Hopping springs are kept in a vibratory bowl by this wall, which also carries the spiral track inside it. Heights are from the stand, angles counter-clockwise from +x. It is welded round a ring 306 mm across whose top is at 237 mm; the track's upper end is at 304 mm. A 2 mm ramp crosses outward over it from 90° to 29°, its upper face rising from 302 to 308 mm. Rejected springs return from a pan between 279° and 312°, over a sloping floor at about 252 mm and below 273 mm. A guide inside needs M3 threads at 177° (312 mm) and 181° (301 mm), an M4 push screw at 113° (320.5 mm), and room for a stud with a 4.5 mm flange at 110.5° (316.5 mm). 300 a year.

The large openings lie in one developed sheet, so I cut them flat by laser, roll the strip and butt weld it; the screw holes are drilled and tapped last. Stainless 304, 2 mm thick, welds to the ring and is just thick enough for M3 and M4 threads.

The inner radius is 153 mm and the lower edge is at 235 mm, so the wall laps the ring by 2 mm and leaves a corner for the weld. The rim is at 333 mm, about 30 mm over the track's end, to hold springs that hop.

Under the ramp the top edge follows the ramp's underside. From 29° to 6° the wall stays down at 308 mm, then slopes up to the rim. The butt seam is at 29°, where the wall is cut low and the weld is short. The return window follows the pan's sloping floor and stops at 273 mm. The stud gets a 5 mm hole.

CAD program (FreeCAD, mm):

```python
"""Bowl wall. Its lower edge lies on z = 0, 235 mm above the stand; the heights among the constants count from the stand."""

import math
import FreeCAD as App
import Part
from FreeCAD import Vector

WELD_STUD_HOLE = 5
WELD_GAP = 0.1
PAST, THROUGH = 2, 15  # how far a cut runs past an edge, and each way through a curved sheet
PLATE_R = 150
SHEET_T = 2
SKIRT_T = 3
BOWL_IN = PLATE_R + SKIRT_T
BOWL_R = BOWL_IN + SHEET_T
WALL_Z, RIM_Z = 235, 333
NOTCH_TOP_ANGLE, NOTCH_ANGLE, NOTCH_Z, NOTCH_CORNER = -3, 6, 308, 8
WINDOW_FROM = 279
WINDOW_TO = 312
WINDOW_TOP_Z = 273
SEAM_DROP = 0.6  # the parts step down about this far at each seam of the track, so that no weld stands in their way
FLARE_FROM = 90
FLARE_TO = 29
FLARE_SWING = 16
RAMP_ANGLE = 65
RAMP_BANK = 9
RAMP_CROWN_R = 900
RAMP_APEX_Z = 326.5 - SEAM_DROP
INNER_SCREWS = ((177, 312), (181, 301))  # angle, height
PUSH_ANGLE = 113
PUSH_Z = 320.5
PULL_ANGLE = 110.5
PULL_Z = 316.5
PAN_R = 224
PAN_Z = 258
PAN_FALL = 2.7
PAN_HIGH_ANGLE = -11
PAN_IN = PAN_R - SHEET_T

ORIGIN, UP = Vector(0, 0, 0), Vector(0, 0, 1)


def sin(angle):
    return math.sin(math.radians(angle))


def cos(angle):
    return math.cos(math.radians(angle))


def polar(radius, angle, z=0):
    return Vector(radius * cos(angle), radius * sin(angle), z)


def rolled(inner, thickness, start, end, height):
    """A strip rolled about the axis, standing on z = 0."""
    outer = inner + thickness
    profile = Part.Face(Part.makePolygon([
        Vector(inner, 0, 0), Vector(outer, 0, 0), Vector(outer, 0, height), Vector(inner, 0, height), Vector(inner, 0, 0)]))
    return profile.revolve(ORIGIN, UP, end - start).rotated(ORIGIN, UP, start)


def hole(radius, angle, z):
    """A drill through the wall, square to it, at that angle and height."""
    return Part.makeCylinder(radius, 2 * THROUGH, polar(BOWL_R - THROUGH, angle, z - WALL_Z), polar(1, angle))


FLARE_CENTRE = polar(BOWL_R, FLARE_FROM) - polar(BOWL_R, FLARE_FROM + FLARE_SWING)


def under_ramp(depth, angle):
    """The height at which the bowl's outside lies that deep under the ramp's crowned face."""
    way = polar(BOWL_R, angle) - FLARE_CENTRE
    along = way.dot(polar(1, RAMP_ANGLE))
    across = way.dot(polar(1, RAMP_ANGLE + 90))
    crown = math.sqrt((RAMP_CROWN_R - depth) ** 2 - across ** 2) - RAMP_CROWN_R
    return RAMP_APEX_Z + (crown - along * sin(RAMP_BANK)) / cos(RAMP_BANK)


def ramp_edge(radius):
    """The lower edge of the ramp's opening, carried square to the wall to that radius."""
    angles = [float(angle) for angle in range(FLARE_TO - PAST, FLARE_FROM + PAST + 1)]
    points = [polar(radius, angle, under_ramp(SHEET_T + WELD_GAP / 2, angle) - WALL_Z) for angle in angles]
    curve = Part.BSplineCurve()
    curve.interpolate(Points=points, Parameters=angles)
    return curve.toShape()


height, notch = RIM_Z - WALL_Z, NOTCH_Z - WALL_Z
half = BOWL_R * sin((NOTCH_ANGLE - NOTCH_TOP_ANGLE) / 2)

wall = Part.makeCylinder(BOWL_R, height).cut(Part.makeCylinder(BOWL_IN, height))
wall = wall.rotated(ORIGIN, UP, FLARE_TO)

# the ramp passes out over the wall, which then rises again to the rim
opening = Part.makeRuledSurface(ramp_edge(BOWL_IN - 2 * PAST), ramp_edge(BOWL_R + 2 * PAST)).extrude(Vector(0, 0, height))
opening = opening.common(rolled(BOWL_IN - PAST, SHEET_T + 2 * PAST, FLARE_TO, FLARE_FROM, height + PAST))
wall = wall.cut(opening)
wall = wall.cut(rolled(BOWL_IN - PAST, SHEET_T + 2 * PAST, NOTCH_ANGLE, FLARE_TO, height).translated(Vector(0, 0, notch)))

# the slope from the rim down to the notch, with its upper corner rounded
fall = math.degrees(math.atan2(height - notch, 2 * half))
tangent = NOTCH_CORNER * math.tan(math.radians(fall / 2))
slope_x = BOWL_R - THROUGH
arc_from = Vector(slope_x, -half - tangent, height)
arc_mid = arc_from + Vector(0, NOTCH_CORNER * sin(fall / 2), NOTCH_CORNER * (cos(fall / 2) - 1))
arc_to = Vector(slope_x, -half + tangent * cos(fall), height - tangent * sin(fall))
slope = Part.Wire([
    Part.Arc(arc_from, arc_mid, arc_to).toShape(),
    *Part.makePolygon([
        arc_to,
        Vector(slope_x, half, notch),
        Vector(slope_x, 2 * half, notch),
        Vector(slope_x, 2 * half, height + PAST),
        Vector(slope_x, -half - tangent, height + PAST),
        arc_from,
    ]).Edges,
])
slope = Part.Face(slope).extrude(Vector(2 * THROUGH, 0, 0))
wall = wall.cut(slope.rotated(ORIGIN, UP, (NOTCH_ANGLE + NOTCH_TOP_ANGLE) / 2))

# the way back from the pan
above_pan = Part.makeBox(2 * PAN_R, 2 * PAN_R, height, Vector(-PAN_R, -PAN_R, PAN_Z - WALL_Z))
above_pan = above_pan.rotated(polar(PAN_IN, PAN_HIGH_ANGLE, PAN_Z - WALL_Z), polar(1, PAN_HIGH_ANGLE + 90), -PAN_FALL)
window = rolled(BOWL_IN - PAST, SHEET_T + 2 * PAST, WINDOW_FROM, WINDOW_TO, WINDOW_TOP_Z - WALL_Z).common(above_pan)
wall = wall.cut(window)

# the inner guide hangs on two M3; an M4 pushes it inward, and its stud is drawn outward against that
for angle, z in INNER_SCREWS:
    wall = wall.cut(hole(3 / 2, angle, z))
wall = wall.cut(hole(4 / 2, PUSH_ANGLE, PUSH_Z))
wall = wall.cut(hole(WELD_STUD_HOLE / 2, PULL_ANGLE, PULL_Z))

result = wall.removeSplitter()
Part.show(result)
```
